- Carries one corner of an equipment tray above a robot's deck plate, through the plastic hood that lies between them.
- Heights over the deck plate: hood sheet from 0 to 3 mm, tray's underside at 41 mm.
- The hood has a 15 mm hole here. Its sheet may vary in thickness and must not carry the tray.
- A sponge washer, 14.5 mm bore, 28 mm outside and 8 mm thick when free, lies on the hood. It should be squeezed by 1 to 3 mm, to stop rattling.
- An M8 screw passes from the tray into the deck plate and clamps with about 10 kN.
- Needed: 80 a year, for indoor use.

The tray's load must reach the deck without touching the hood, so the spacer stands on the deck plate itself through the hood's hole.

Its lower 9 mm is a neck 14 mm across, which passes the 15 mm hole and the washer's 14.5 mm bore. Above it the body is 28 mm across. The shoulder leaves 6 mm over the hood for the 8 mm washer and squeezes it by 2 mm. The hood is held softly, and the sheet can vary without lifting the tray.

The whole length is 41 mm, with a 9 mm bore for the M8 screw. The neck's foot, inside its chamfers, is the weakest section: 10,000 N over 60 mm² is 166 MPa, about 60 % of the yield stress of 6061-T6.

It is a plain turned part, made from bar in one drilled and stepped shape. Small chamfers break its edges.

The model, in FreeCAD:

```python
"""Tray spacer."""

import FreeCAD as App
import Part
from FreeCAD import Vector

HOOD_ROOM = 9
DECK_Z = 577
TRAY = dict(top=620, t=2)


def polygon(points):
    """A flat face in XZ through the corners (x, z, edge); a third number chamfers that corner."""
    corners = []
    for a, b, c in zip(points[-1:] + points[:-1], points, points[1:] + points[:1]):
        p = Vector(b[0], 0, b[1])
        if len(b) > 2:
            u = (Vector(a[0], 0, a[1]) - p).normalize()
            v = (Vector(c[0], 0, c[1]) - p).normalize()
            corners += [p + u * b[2], p + v * b[2]]
        else:
            corners.append(p)
    return Part.Face(Part.makePolygon(corners + corners[:1]))


def turned(profile):
    """Revolves corners (diameter, z, edge) about the Z axis."""
    face = polygon([(p[0] / 2, *p[1:]) for p in profile])
    return face.revolve(Vector(0, 0, 0), Vector(0, 0, 1), 360)


def tray_spacer_profile():
    top = TRAY["top"] - TRAY["t"] - DECK_Z
    return [(9, 0, 0.3), (14, 0, 0.5), (14, HOOD_ROOM), (28, HOOD_ROOM, 0.5), (28, top, 0.5), (9, top, 0.3)]


result = turned(tray_spacer_profile())
Part.show(result)
```
